A distance sensor at each front corner tells our robot that the floor has ended. Its aim depends on your bracket.

Datum: the middle between two M4 threads, 24 mm apart across the robot, in the top of the steel base plate. The beam leans 40 degrees forwards from the vertical and crosses the plate's top face 48.2 ahead of the datum, through a notch 18 wide that begins 40 ahead. The sensor's collar seats 14.3 back up the beam from that crossing.

The sensor has an M16 barrel 26 long, a collar 20 across and 3 thick on the floor side, and a nut 19 across flats. It weighs 16 g with its nut.

The shell's front wall is 61.8 ahead. Castor screw tips come through the plate 30 to each side, 37 ahead. Dry, some vibration, 400 a year.

Aim matters here and strength doesn't, so a single bend sets the angle: a flat foot, and a face that rises from it at 40 degrees. Laser cutting places both sets of holes in one blank. The steel is 2.28 mm thick, stiff for a 16 g sensor, then tumbled and zinc plated.

The bend's heel lies 26 mm ahead of the screws. The sensor's hole is 17 mm up the face, which puts the collar on its seat with its lowest edge 2.2 mm above the plate. Much lower and it would touch.

The hole is 16.4 mm for the M16 barrel. The face is 33 mm long and leaves room for the nut all round. At 40 mm wide, the bracket stays clear of the castor screws, and its upper end stops about 10 mm short of the front wall. The foot runs 9 mm past the screws.

CAD program (build123d, mm):

```python
"""Cliff bracket. Origin: foot of the face that leans over the notch.."""

from build123d import *

MEDIUM = 2.28
CLEAR = {3: 3.4, 4: 4.5, 5: 5.5, 6: 6.6}
PANEL_PLAY = 0.4
LENGTH = 600
CLIFF_TILT = 40
CLIFF_UP = 17
CLIFF_D = 16
CLIFF_BRACKET_W, CLIFF_FACE, CLIFF_FOOT, CLIFF_SCREWS = 40, 33, 35, [(-12, -26), (12, -26)]


def strip(plane, points, thickness, radii=None):
    """Bent sheet seen from its edge: one face runs through the points and the metal lies to their left; radii are inside radii."""
    face = [Vector(p) for p in points]
    ways = [(b - a).normalized() for a, b in zip(face, face[1:])]
    lefts = [Vector(-w.Y, w.X) for w in ways]
    back = [p + (a + b) * (thickness / (1 + a.dot(b))) for p, a, b in zip(face, lefts[:1] + lefts, lefts + lefts[-1:])]
    with BuildSketch(plane) as section:
        Polygon(*face, *back[::-1], align=None)
        for k, radius in enumerate(radii or [thickness] * (len(face) - 2), 1):
            inside, outside = (back, face) if ways[k - 1].cross(ways[k]).Z > 0 else (face, back)
            fillet(section.vertices().sort_by_distance(inside[k])[0], radius)
            fillet(section.vertices().sort_by_distance(outside[k])[0], radius + thickness)
    return section.sketch


def holes(plane, d, points, depth=None):
    """Round holes square to the plane: through everything, or to a depth on both sides of it."""
    with Locations(plane), Locations(*points):
        Cylinder(d / 2, 2 * (depth or LENGTH), mode=Mode.SUBTRACT)


CLIFF_SEAT = Location((0, 0, 0), (CLIFF_TILT, 0, 0)) * Location((0, CLIFF_UP, 0), (180, 0, 0))  # on its bracket; z runs along the beam

with BuildPart() as bracket:
    extrude(strip(Plane.YZ, [(-CLIFF_FOOT, 0), (0, 0), Vector(CLIFF_FACE, 0).rotate(Axis.Z, CLIFF_TILT)], MEDIUM), CLIFF_BRACKET_W / 2, both=True)
    holes(Plane.XY, CLEAR[4], CLIFF_SCREWS, 5)
    holes(Plane(CLIFF_SEAT), CLIFF_D + PANEL_PLAY, [(0, 0)], 5)

result = bracket.part
```
